Two bare electrodes tell a pool robot's controller whether it is under water. Both are the same part: 100,000 a year.

Each goes through the lid of the sealed electronics housing. Datum is the top of a Ø7.4 mm boss on the lid. The hole is 4.5 mm long, Ø3.1 at the top and Ø3.2 where it opens into the dry side. There a lead of 1.1 mm outside diameter must be attached, and the circuit board begins 20.5 mm below the datum. The second electrode is 10.3 mm away.

Outside is chlorinated water at up to 1.5 m depth, 15 kPa, which must not get past. The sensing voltage is 5 V at a negligible current. There is no mechanical load beyond handling.

Chlorinated water and a sensing voltage corrode plated metals, so the electrode is solid 316 stainless, passivated.

It is a plain headed pin, which suits cold heading from wire: two blows, no cutting, little scrap.

The Ø3 shank leaves 0.05 to 0.1 mm all round in the hole for sealing resin. The head is 5.4 mm across and 1.5 mm high. It sets the depth, covers the resin and lets the water's pressure push the pin onto its seat. It also stays within the boss, so about 5 mm of open gap remains between the two heads.

The shank is 11 mm long. Of this, 6.5 mm stands out on the dry side for the lead, and its end stays 9.5 mm above the board. Bare, it would give the lead no sure hold: ordinary solder does not wet passivated stainless, and the plain shank has no thread or eye. So the last 3 mm are tinned after passivating, with an acid flux that is then washed off, and measure Ø3.05 at most to pass the Ø3.1 hole. The tin stays on the dry side, and 3.5 mm of bare shank lies between it and the lid. The lead is soldered there once the pin is in the lid, as the two side by side would not pass the hole; the tin takes ordinary rosin-cored solder, so no acid is needed inside the housing. Small chamfers at tip and head ease insertion and leave no sharp edge.

CAD program (CadQuery, mm):

```python
"""Water contact."""

import cadquery as cq

CONTACT_D = 3
CONTACT_L = 11
HEAD_D = 5.4
HEAD_H = 1.5


def make_water_contact():
    """The last 3 mm of its shank are tinned for the lead, to 3.05 across at most; drawn without the tin."""
    shank = cq.Workplane("XY").circle(CONTACT_D / 2).extrude(-CONTACT_L).faces("<Z").chamfer(0.3)
    head = cq.Workplane("XY").circle(HEAD_D / 2).extrude(HEAD_H).faces(">Z").chamfer(0.4)
    return shank.union(head)


result = make_water_contact()
```
